After each trim, a small rotary solenoid swings a thread wiper under the needle of an embroidery machine. Design its mount; x is to the right, y to the rear and z up from the needle hole. The solenoid is 34 mm across and weighs about 120 g. It stands on its face at z = 38 with its 5 mm spindle pointing down, on an axis at x = -83, y = 68. Two M3 screws hold it from below, 11 mm before and behind the axis. The head's left cheek is a flat at x = -62 that starts at z = 66, with M4 threads at y = 71 and 96, z = 74. A guard begins at z = 83. The beam that moves the work comes forward to y = 92, and its top is at z = 61.2. The solenoid's torque reaches 0.08 N m. 300 are needed a year.

The beam decides the shape. Low down, nothing may reach behind y = 92, yet the rear screw is at y = 96. So the bracket is an L with an ear: the shelf and its wall stay between y = 53 and 83, and only the top of the wall runs back to y = 103. There its lower edge is at z = 66, 4.8 mm above the beam.

One piece of 2 mm DC01, laser cut with a single bend and painted, does it. The wall lies flat on the cheek and ends at z = 80, 3 mm under the guard. The solenoid's body clears it by 2 mm.

The shelf has a 7 mm hole for the spindle and two of 3.4 mm for the screws. The solenoid's weight bends the 30 mm wide wall with only 1.2 x 20 / (30 x 2² / 6) = 1.2 MPa.

CAD program (CadQuery, mm):

```python
"""Wiper bracket."""

import cadquery as cq

HEAD_W = 124
HEAD_H = (66, 229)
SHIELD_H = (83, 166)
WIPER_AT = (-83, 68)
WIPER_SHELF_H = 38
WIPER_MOUNT_R = 11
WIPER_BRACKET_SCREWS = [(71, 74), (96, 74)]
CLEARANCE = {2.5: 2.9, 3: 3.4, 4: 4.5, 5: 5.5, 6: 6.6, 8: 9, 10: 11, 12: 13.5}

t, (x, y), wall, top = 2, WIPER_AT, -HEAD_W / 2, SHIELD_H[0] - 3

# Folded sheet: shelf and upright, bent to the inside radius t
sheet = (
    cq.Workplane("XZ", origin=(0, y, 0))
    .moveTo(x - 18, WIPER_SHELF_H - t)
    .lineTo(wall - 2 * t, WIPER_SHELF_H - t)
    .tangentArcPoint((2 * t, 2 * t))
    .lineTo(wall, top)
    .lineTo(wall - t, top)
    .lineTo(wall - t, WIPER_SHELF_H + t)
    .tangentArcPoint((-t, -t))
    .lineTo(x - 18, WIPER_SHELF_H)
    .close()
    .extrude(15, both=True)
)

# Screw tab along the wall
tab = (
    cq.Workplane("XY", origin=(wall - t, y, HEAD_H[0]))
    .box(t, WIPER_BRACKET_SCREWS[1][0] + 7 - y, top - HEAD_H[0], centered=False)
    .edges("|X and >Y")
    .fillet(2)
)

screw_holes = (
    cq.Workplane("YZ", origin=(wall - t, 0, 0))
    .pushPoints(WIPER_BRACKET_SCREWS)
    .circle(CLEARANCE[4] / 2)
    .extrude(t)
)

# Wiper shaft and its mounting screws
wiper_holes = (
    cq.Workplane("XY", origin=(x, y, WIPER_SHELF_H - t))
    .circle(7 / 2)
    .pushPoints([(0, -WIPER_MOUNT_R), (0, WIPER_MOUNT_R)])
    .circle(CLEARANCE[3] / 2)
    .extrude(t)
)

result = sheet.union(tab).cut(screw_holes).cut(wiper_holes)
```
